Inside a telescopic camera column, straight keys stop each sliding tube from twisting and rocking. Two keys sit opposite each other in a 90 mm bore around an 82 mm tube, and two in a 76 mm bore around a 68 mm tube; one kind should serve both, and each lies on a shim of 0.2 to 0.8 mm that sets the play. An acetal guide 30 mm tall slides along them for 250 mm and bears on both sides of each key with faces at 45° to the key's centre plane. A push at the raised camera puts up to 600 N sideways on one guide. The column works dry, at 5 to 35 °C, and 240 keys are needed a year.

The guide sweeps 250 + 30 = 280 mm, so the key is 290 mm long. Radially there are 4 mm between the tubes in both places. A 2.5 mm key on a 0.5 mm shim leaves about 0.7 mm to the sliding tube.

I saw it from 10 x 2.5 mm brass bar, which runs well against acetal without grease and doesn't rust. Two 2 mm bevels at 45° form the tracks. Each offers 2.8 x 30 mm to the guide, and in the worst direction one bevel takes all 600 N, or 7 MPa, which acetal bears for a short push.

Five M3 threads, 65 mm apart, go right through, so screws from outside the tube pull the key onto its shim and no head stands on the running side. The M3 x 6 countersunk screws end about flush there; on a 0.2 mm shim their tips stand out by less than 0.2 mm, into a gap of 1 mm that the guide leaves free. The key is the same end for end, so either end can go up. It can still be screwed on back to front, so check that the bevels face the sliding tube.

The model, in build123d:

```python
"""Guide key."""

from dataclasses import dataclass
from build123d import *

LEFT = (-1, 0, 0)
PITCH = {3: 0.5, 4: 0.7, 5: 0.8, 6: 1, 8: 1.25, 10: 1.5}
KEY_W = 10
KEY_T = 2.5
KEY_BEVEL = 2
KEY_L = 290
KEY_SCREWS = range(15, 276, 65)


@dataclass(frozen=True)
class Drilling:
    """A hole from its mouth along a way. A tapped one has its thread's diameter and depth."""
    at: tuple
    way: tuple
    d: float
    depth: float
    blind: bool = False
    pitch: float = 0
    ream: bool = False
    sink: float = 0
    recess: tuple = (0, 0)

    @property
    def core(self):
        """Diameter and depth of the drill that goes before a tap or a reamer."""
        if self.ream and self.d <= 20:
            return round(self.d - 0.2, 1), self.depth + 0.6 * self.blind
        return round(self.d - self.pitch + 0.01, 1), self.depth + 2 * self.pitch * self.blind

    @property
    def pointed(self):
        """A small blind hole ends in the drill's point."""
        return self.blind and self.d < 10 and not self.pitch


def spots(way, *points):
    return [(point, way) for point in points]


def drilled(d, depth, places, **more):
    return [Drilling(point, way, d, depth, **more) for point, way in places]


def tapped(m, depth, places, blind=True, pitch=None):
    return drilled(m, depth, places, blind=blind, pitch=pitch or PITCH[m])


HIGH = (Align.CENTER, Align.CENTER, Align.MAX)


def holes(table):
    """Cuts a table of holes, by their purpose, into the part that is being built."""
    for hole in (hole for row in table.values() for hole in row):
        with Locations(Plane(hole.at, z_dir=-Vector(hole.way))):
            Cylinder(hole.d / 2, hole.depth + (0 if hole.blind else 0.5), align=HIGH, mode=Mode.SUBTRACT)
            if hole.core[1] > hole.depth:
                Cylinder(hole.core[0] / 2, hole.core[1], align=HIGH, mode=Mode.SUBTRACT)
            if hole.pointed:
                with Locations((0, 0, -hole.core[1])):
                    Cone(0, hole.core[0] / 2, 0.3 * hole.core[0], align=HIGH, mode=Mode.SUBTRACT)
            if hole.recess[0]:
                Cylinder(hole.recess[0] / 2, hole.recess[1], align=HIGH, mode=Mode.SUBTRACT)
            if hole.sink:
                Cone(hole.d / 2, hole.sink / 2, (hole.sink - hole.d) / 2, align=HIGH, mode=Mode.SUBTRACT)


GUIDE_KEY_HOLES = {"tube": tapped(3, KEY_T, spots(LEFT, *[(0, 0, z) for z in KEY_SCREWS]), blind=False)}

with BuildPart() as key:
    with BuildSketch() as section:
        Rectangle(KEY_T, KEY_W, align=(Align.MAX, Align.CENTER))
        chamfer(section.vertices().group_by(Axis.X)[0], KEY_BEVEL)
    extrude(amount=KEY_L)
    holes(GUIDE_KEY_HOLES)

result = key.part
```
